Rear half of a toy arm's left shoulder, 100,000 a year. The front half meets it on the plane of the swing axis. Datum: that axis at the body's outer face.

Body: a 2 mm wall bored 14.1, the same bore again 9 to 10.6 deep, and an O-ring (11.2 x 1.8) 4 to 6.2 deep in a 14.3 bore.

Arm link: 7.6 thick, 9.6 wide, with a tail 4.4 wide reaching 6.8 above its pivot. It spreads from 6 to 90 degrees on the front half's 5.4 mm post, 11.3 out and 6.5 down. A 6 x 1.8 O-ring on its rear face must be squeezed to 1.44. The post ends 6 mm behind the seam and takes a 2.6 x 8 screw from behind. A 2 mm locating peg sits 7 out, 8 up.

Loads, shared with the front half: 67 N outward, and 4.25 N m at either end of the spread.

The body's wall has to hold the arm in, so this half carries half a stub with a collar outside the wall and a 17 mm flange inside it. The whole flange, 1.6 mm thick at its root, sees 67/(π x 13.9 x 1.6) = 1 MPa in shear. Behind it a groove takes the swing ring, and the stub runs on 11 mm deep into the second bore, which steadies the arm.

4.25 N m against a single stop would lever on the post. Two solid blocks therefore flank the link. At each end of its travel the shank meets one and the tail the other, so the load is a couple.

A round cheek lies 1.44 mm behind the link and squeezes the spread ring. In it a socket 0.8 mm deep holds the post's tip, so both halves carry the post. The screw pulls on a 1.6 mm seat.

The cap is a 1.5 mm ABS shell, tough, and all its inner features open toward the seam. From a smooth mould it would not be presentable: with the shell, the two solid blocks are about 4 and 4.5 mm thick, nearly three times the wall, and will leave sink marks outside. Coring them is no cure: 4.25 N m over the couple's arm of about 11 mm is 390 N, half of it on this half, and a 1.3 mm wall under 3.8 mm of the link would bear 195/(1.3 x 3.8) = 39 MPa, about where ABS yields. The blocks stay solid. The mould therefore has a fine spark-eroded grain on the dome's outside to mask the marks, and the front half's designer is asked for the same; the first mouldings must show that it does mask them. The grain is fine because the dome has little draft near the seam, where a coarse one would scuff. The stub, which turns in the body, stays smooth.

CAD program (CadQuery, mm):

```python
"""Shoulder back left."""

import math
import cadquery as cq

WALL, THIN_WALL, RIB, DRAFT, PLAY = 2.0, 1.5, 1.2, 1.0, 0.2
LEAD_IN = 0.3
SWING_RING_BORE = 11.2
RING_CORD = 1.8
RING_GAP, RING_GROOVE_W, RING_STRETCH, RING_ROOM_D = 0.8 * RING_CORD, 2.2, 0.2, 10.2
CLEAR_D = 3.0
WELL_D = 5.6
SEAT_T = 1.6
PIN_D = 2
CAP_ROWS = [(1.6, -12.4, 13, 11.4), (3.6, -13.9, 14.8, 12.8), (7, -14.3, 15, 13.2), (11, -14.3, 12.4, 12.8), (14.4, -14, 6.8, 11.4), (16.8, -12.8, -0.5, 8.2), (17.9, -9.6, -6, 2.4)]
CAP_FULLNESS, COLLAR_D, COLLAR_H = 3, 18, 2.4
STUB_D = 13.9
STUB_BORE = 8.6
STUB_L = 11
STUB_FLANGE_D = 17
STUB_GROOVE = 4
SPREAD_X = 11.3
SPREAD_Z = -6.5
LINK_W = 9.6
LINK_T = 7.6
SPREAD_LEAST = 6
SPREAD_TAIL_W, SPREAD_TAIL_L, SPREAD_POST_D, POST_SOCKET = 4.4, 6.8, 5.4, 0.8


def half_section(station, low, high, depth, fullness):
    """Half an outline across X: from low to high on the parting plane, bulging to depth. Fullness 2 is an ellipse, 6 nearly square."""
    middle, half = (low + high) / 2, (high - low) / 2
    lean = math.copysign(min(math.tan(math.radians(1.5 * DRAFT)) * abs(depth), 0.3 * half), half)
    fine = []
    for k in range(401):
        turn = k * math.pi / 400
        rise = math.sin(turn) ** (2 / fullness) if 0 < k < 400 else 0
        run = math.copysign(abs(math.cos(turn)) ** (2 / fullness), math.cos(turn))
        fine.append(cq.Vector(station, depth * rise, middle + (half - lean * rise) * run))
    length = [0]
    for a, b in zip(fine, fine[1:]):
        length.append(length[-1] + (b - a).Length)
    points, i = [fine[0]], 0
    for k in range(1, 18):
        s = length[-1] * k / 18
        while length[i + 1] <= s:
            i += 1
        points.append(fine[i] + (fine[i + 1] - fine[i]) * ((s - length[i]) / (length[i + 1] - length[i])))
    points.append(fine[-1])
    ways = [cq.Vector(0, way * depth, -lean).normalized() * (length[-1] / 18) for way in (1, -1)]
    curve = cq.Edge.makeSpline(points, tangents=ways, parameters=list(range(19)), scale=False)
    return cq.Wire.assembleEdges([curve, cq.Edge.makeLine(fine[-1], fine[0])])


def even(rows, count):
    """Rows at even steps, on curves that pass through the given ones and never overshoot them."""
    steps = [math.hypot(b[0] - a[0], max(abs(v - u) for u, v in zip(a[1:], b[1:]))) for a, b in zip(rows, rows[1:])]
    rates = [[(v - u) / h for u, v in zip(a, b)] for a, b, h in zip(rows, rows[1:], steps)]
    slopes = [rates[0], *([2 * p * q / (p + q) if p * q > 0 else 0 for p, q in zip(a, b)] for a, b in zip(rates, rates[1:])), rates[-1]]
    out = []
    for i in range(count):
        s, k = i * sum(steps) / (count - 1), 0
        while k < len(steps) - 1 and s > steps[k]:
            s, k = s - steps[k], k + 1
        t, h = s / steps[k], steps[k]
        out.append([(1 + 2 * t) * (1 - t) ** 2 * a + t * (1 - t) ** 2 * h * p + t * t * (3 - 2 * t) * b + t * t * (t - 1) * h * q
                    for a, b, p, q in zip(rows[k], rows[k + 1], slopes[k], slopes[k + 1])])
    return out


def half_body(rows, fullness, inset=0.0, count=17):
    """A smooth half body through rows (station, low, high, depth) along X; with inset, the surface that lies so far inside it."""
    rows, sections = even(rows, count), []
    outward = (-1, 1, 1)
    for k, (station, *sizes) in enumerate(rows):
        before, after = rows[max(k - 1, 0)], rows[min(k + 1, count - 1)]
        growth = [way * (b - a) / (after[0] - before[0]) for way, a, b in zip(outward, before[1:], after[1:])]
        shift = inset * math.sin(math.atan(sum(growth) / 3))
        sizes = [size + way * (g * shift - inset * math.hypot(1, g)) for size, way, g in zip(sizes, outward, growth)]
        sections.append(half_section(station + shift, *sizes, fullness))
    return cq.Workplane(obj=cq.Solid.makeLoft(sections))


def outline(corners, y, inset=0.0):
    """A polygon of (x, z) corners at y, set in by inset."""
    area = sum(a[0] * b[1] - b[0] * a[1] for a, b in zip(corners, [*corners[1:], corners[0]]))
    points, moved = [cq.Vector(*c) for c in corners], []
    for before, here, after in zip([points[-1], *points], points, [*points[1:], points[0]]):
        u, v = (here - before).normalized(), (after - here).normalized()
        reach = inset * math.copysign(1, area) / (1 + u.dot(v))
        moved.append(cq.Vector(here.x - (u.y + v.y) * reach, y, here.y + (u.x + v.x) * reach))
    return cq.Wire.makePolygon(moved, close=True)


def box_corners(u0, u1, v0, v1):
    return [(u0, v0), (u1, v0), (u1, v1), (u0, v1)]


def prism(corners, start, end, draft, inset=0.0):
    """An outline drawn along y from start to end, growing smaller by the draft angle."""
    taper = abs(end - start) * math.tan(math.radians(draft))
    return cq.Workplane(obj=cq.Solid.makeLoft([outline(corners, start, inset), outline(corners, end, inset + taper)], True))


def peg(centre, start, end, d, draft=0.0):
    """A round boss or core pin along y, d across at start and smaller by the draft angle at end."""
    base, way = cq.Vector(centre[0], start, centre[1]), cq.Vector(0, end - start, 0)
    if not draft:
        return cq.Workplane(obj=cq.Solid.makeCylinder(d / 2, way.Length, base, way))
    return cq.Workplane(obj=cq.Solid.makeCone(d / 2, d / 2 - way.Length * math.tan(math.radians(draft)), way.Length, base, way))


def half_turned(corners):
    """The back half of a round shape about X, from its (radius, x) corners."""
    return cq.Workplane("XZ").polyline([(x, r) for r, x in corners]).close().revolve(180, (0, 0), (-1, 0))


def screw_well(centre, seat, mouth):
    """The well along y in which a screw's head lies."""
    return peg(centre, seat, mouth, WELL_D, -0.6)


SPREAD_PIN = (SPREAD_X, SPREAD_Z)
CHEEK_Y = LINK_T / 2
CAP_SLOT_Y = CHEEK_Y + PLAY / 2


def cap_form(inset=0.0):
    """Half the left shoulder cap; the body's wall lies between its collar and flange, and the swing ring in the groove behind. With inset, the room inside it."""
    dome = half_body(CAP_ROWS, CAP_FULLNESS, inset, count=13)
    dome = dome.intersect(prism(box_corners(COLLAR_H, 40, -30, 30), 0, 20, DRAFT, inset))
    r, groove, flange, far = STUB_D / 2, (SWING_RING_BORE + RING_STRETCH) / 2, -WALL - PLAY, -STUB_GROOVE - RING_GROOVE_W
    if inset:
        bore = STUB_BORE / 2 + THIN_WALL - inset
        profile = [(0, COLLAR_H + 3), (bore, COLLAR_H + 3), (bore, inset - STUB_L + 0.15), (0, inset - STUB_L)]
    else:
        profile = [(0, COLLAR_H + 1), (COLLAR_D / 2, COLLAR_H + 1), (COLLAR_D / 2, 0.15), (r, 0), (r, flange + 0.05), (STUB_FLANGE_D / 2, flange - 0.05), (STUB_FLANGE_D / 2, 0.45 - STUB_GROOVE),
                   (r, 0.25 - STUB_GROOVE), (groove, -STUB_GROOVE), (groove, far + 0.05), (r - LEAD_IN, far - 0.05), (r, far - LEAD_IN), (r, 0.6 - STUB_L), (r - 0.5, 0.15 - STUB_L), (0, -STUB_L)]
    return dome.union(half_turned(profile))


def cap_slot():
    """The corners of the link's slot; its ends stop the link hanging just clear of the body, and spread level."""
    w, least = LINK_W / 2, math.radians(SPREAD_LEAST)
    inner = [(SPREAD_X - w / math.cos(least) + drop * math.tan(least), SPREAD_Z - drop) for drop in (-w, 34)]
    return [*inner, (40, inner[1][1]), (40, inner[0][1])]


def spread_blocks():
    """The corners of the blocks that the link meets: the outer one takes its tail hanging and its shank spread, the inner one the other way round"""
    w, tail, lean = LINK_W / 2 - 0.1, SPREAD_TAIL_W / 2, math.tan(math.radians(SPREAD_LEAST))
    flank = [(tail * math.hypot(1, lean) - rise * lean, rise) for rise in (w, SPREAD_TAIL_L + 0.6)]
    outer = [*flank, (9, SPREAD_TAIL_L + 6), (9, w)]
    inner = [(-9, -tail), (tail * lean - w, -tail), (9 * lean - w, -9), (-9, -9)]
    return [[(SPREAD_X + u, SPREAD_Z + v) for u, v in corners] for corners in (outer, inner)]


POST_END = CHEEK_Y + RING_GAP + POST_SOCKET
CAP_SCREW_SEAT = POST_END + SEAT_T
CAP_PEG = (7, 8)  # x, z of the peg that lines the halves up


def make_shoulder_back_left():
    inside = cap_form(THIN_WALL / 2)
    cap = cap_form().cut(cap_form(THIN_WALL))
    # The blocks stay solid for strength; a fine spark-eroded grain on the dome's outside, not drawn, is to mask their sink marks
    for corners in spread_blocks():
        cap = cap.union(prism(corners, 0, 15, -0.6, inset=0.04).intersect(inside))
    cap = cap.cut(prism(cap_slot(), CAP_SLOT_Y, 0, -0.6))
    # The cheek that holds the link and its friction ring, and the boss of the peg on a rib across the cap
    cheek = peg(SPREAD_PIN, CHEEK_Y + RING_GAP, 15, RING_ROOM_D + PLAY, -0.6)
    boss = peg(CAP_PEG, 0, 15, 4.2, -0.6)
    rib = prism(box_corners(0, 20, CAP_PEG[1] - RIB / 2, CAP_PEG[1] + RIB / 2), 0, 15, -0.6)
    for part in (cheek, boss, rib):
        cap = cap.union(part.intersect(inside))
    # The post's end sits in a socket, so that both halves carry it
    return (
        cap.cut(peg(SPREAD_PIN, POST_END, 0, SPREAD_POST_D - 0.1, -0.6))
        .cut(screw_well(SPREAD_PIN, CAP_SCREW_SEAT, 20))
        .cut(peg(SPREAD_PIN, 0, 20, CLEAR_D))
        .cut(peg(CAP_PEG, 0, 8, PIN_D + 0.1))
    )


result = make_shoulder_back_left()
```
